The moving part of a hand gun's water valve. Datum: the seat's outer edge (z = 0), on the valve's axis.
- Seat: a 45° cone, 8 mm narrowing to 6.5 mm. The 6.5 mm throat runs to z = -9, with a 3 mm outlet hole across it at z = -7. A 5.5 mm guide bore follows, to z = -25.5.
- Supply side: a 12 mm chamber up to z = 20, at 1.5 bar.
- Spring: 9.5 mm outside, 1.1 mm wire, 17 mm long between the chamber's end and the poppet when shut. It pushes with 17 N shut and 40 N open.
- Lever: pushes the stem's end from z = -33, by up to 5.3 mm.
- EPDM O-rings: 4 x 2 for the seat, 3 x 1.5 for the stem.
- 0.5 L/min of purified water must pass; no brass, no glue.
- 2,000 a year.

Two O-rings slide or seat on this part, so I turn it from acetal rod: turned grooves have no parting line to leak along, and acetal runs well in a guide.

The 5.35 mm stem has 0.15 mm of play in its bore. Its groove is 3.1 mm across, which squeezes the stem ring by 20%. The groove starts 18 mm below the seat ring's centre, so the ring stays in the guide bore throughout the 5.3 mm stroke. It lies on the outlet side, so no supply pressure reaches it while the valve is shut.

Between stem and head, a 12 mm long waist of 3.1 mm leaves about 26 mm² for water in the throat. At 40 N it carries 5.3 MPa.

The seat ring sits on a 4 mm neck, between a 5.2 mm bead that it is stretched over and a 9 mm head that backs it. The head leaves 1.5 mm all round for the flow. A 6.5 mm stub centres the spring.

The part in OpenSCAD (millimetres):

```openscad
// Poppet. Here z = 0 is the stem's end; the brief's datum lies at z = 33 (seal_z) when the valve is shut.

$fn = 96;

gland_w = 2;
stem_d = 5.35;
waist_d = 3.1;
bead_d = 5.2;
seal_neck = 4;
poppet_d = 9;
guide_d = 6.5;
stem_groove = 15;
waist_z = [19, 31];
seal_z = 33;
poppet_top = 36;
poppet_l = 38.5;

// A profile of [diameter, z] corners, revolved about z.
module turned(profile) {
    rotate_extrude()
        polygon([for (p = profile) [p[0] / 2, p[1]]]);
}

low = waist_z[0];
high = waist_z[1];

turned([
    [0, 0],
    [stem_d - 1, 0],
    [stem_d, 0.5],
    [stem_d, stem_groove],
    [waist_d, stem_groove],
    [waist_d, stem_groove + gland_w],
    [stem_d, stem_groove + gland_w],
    [stem_d, low],
    [waist_d, low],
    [waist_d, high],
    [bead_d, high],
    [bead_d, seal_z - 1],
    [seal_neck, seal_z - 1],
    [seal_neck, seal_z + 1],
    [poppet_d, seal_z + 1],
    [poppet_d, poppet_top],
    [guide_d, poppet_top],
    [guide_d, poppet_l],
    [0, poppet_l]
]);
```
